This strip covers the lower part of one side of a mains-powered bench instrument, below and beside its loading door. In mm: x back from the front seam, z up from the bench, depth inward from the outer face.
- Cover from z 30 up to the upper shell, whose edge is at z 125.5, with outer faces flush.
- The bezel in front has its rear edge at x -1, also flush.
- Leave the door opening free: x 78 to 410, from z 69 upward, lower corners radius 6.
- Aluminium base, underside at z 34: M4 threads at x 40, 320 and 600, depth 19.
- Rear wall, face at x 636: M4 thread at z 85, depth 17.
- A tongue on the shell hooks behind the top edge at x 24 to 60, down to z 111. Its face is at depth 4.
- A separate cap closes the rear lower corner, x 632 to 640 and z 30 to 45.
- Allow for a 30 °C change in temperature.
- 400 a year.

At 400 a year a mould for a cover 640 mm long would not pay, so the strip is cut from 4 mm ABS sheet and bent hot over a form. The V0 grade is flame-retardant, as it encloses mains equipment. At 4 mm the sheet's back meets the shell's tongue.

Two bends give it its fixings. The lower leg runs 28 mm inward under the base, and the rear leg 26 mm across the rear wall. A flat sheet cannot close the corner where two bends meet, so the rear leg starts 15 mm above the bottom and leaves that corner to the cap.

ABS grows about 0.07 mm per metre and °C more than aluminium. From the rear face to the front screw that is 0.6 m x 0.07 x 30 = 1.3 mm. The lower holes are therefore slots, 9 x 4.5 mm, which let an M4 screw shift 2.5 mm each way.

The front edge needs room too. It lies 0.635 m from the rear face, so 30 °C of warming moves it 0.635 x 0.07 x 30 = 1.3 mm forward. From x 0, only 1 mm from the bezel, the warm strip would push 0.3 mm into it. The strip therefore starts at x 1, and of the 2 mm gap 0.7 mm remains when warm.

The door cuts a notch 332 mm wide and 55.5 mm deep, open at the top. Below it 39 mm of height remains, stiffened by the lower bend.

The model, in OpenSCAD:

```openscad
// Door strip: the lower side strip with the foot of the door opening.
// x and z are as in the brief. y = 0 is the middle of the instrument's width:
// the outer face lies at y = -250, and depth runs toward +y.

$fn = 96;

LENGTH = 640;
FRONT = 1;  // front edge, set back so that the warm strip clears the bezel
WIDTH = 500;
BOTTOM = 30;
SIDE = WIDTH / 2;
SKIN = 4;
CORNER_R = 10;
REAR_R = 8;
CAP = 15;
GAP = 1;
SEAM_Z = 125;
DOOR_X = 244;
DOOR_W = 332;
DOOR_Z0 = 69;
DOOR_Z1 = 197;
DOOR_R = 6;
CLEAR_M4 = 4.5;
STRIP_HOLES = [for (i = [-1:1]) [LENGTH / 2 + i * 280, -231]];
SHELL_HOLE = [-233, 85];  // y, z

end = LENGTH - REAR_R;
y = -SIDE;
low = BOTTOM + CORNER_R;
high = SEAM_Z - GAP / 2;
lap = 1;  // flange root inside the side wall
eps = 0.01;

// Section of a leg bent toward +y from the edge of a sheet that lies at -x.
module flange(height, t, r) {
    translate([-lap, 0])
        square([lap, t]);
    intersection() {
        translate([0, r + t])
            difference() {
                circle(r + t);
                circle(r);
            }
        square(r + t);
    }
    translate([r, r + t])
        square([t, height - r - t]);
}

module slot(length, width) {
    hull()
        for (s = [-1, 1])
            translate([s * (length - width) / 2, 0])
                circle(d = width);
}

module door_opening() {
    translate([DOOR_X, y + SKIN + eps, (DOOR_Z0 + DOOR_Z1) / 2])
        rotate([90, 0, 0])
            linear_extrude(SKIN + 2 * eps)
                offset(r = DOOR_R)
                    offset(delta = -DOOR_R)
                        square([DOOR_W, DOOR_Z1 - DOOR_Z0], center = true);
}

difference() {
    union() {
        translate([FRONT, y, low])
            cube([end - FRONT, SKIN, high - low]);

        // bottom flange
        translate([FRONT, y, low])
            rotate([0, 90, 0])
                linear_extrude(end - FRONT)
                    flange(28, SKIN, CORNER_R - SKIN);

        // rear flange
        translate([end, y, BOTTOM + CAP])
            linear_extrude(high - BOTTOM - CAP)
                flange(26, SKIN, REAR_R - SKIN);
    }

    // room for the plastic to grow
    for (p = STRIP_HOLES)
        translate([p[0], p[1], BOTTOM - eps])
            linear_extrude(SKIN + 2 * eps)
                slot(9, CLEAR_M4);

    translate([LENGTH - SKIN - eps, SHELL_HOLE[0], SHELL_HOLE[1]])
        rotate([0, 90, 0])
            cylinder(d = 5.5, h = SKIN + 2 * eps);

    door_opening();
}
```
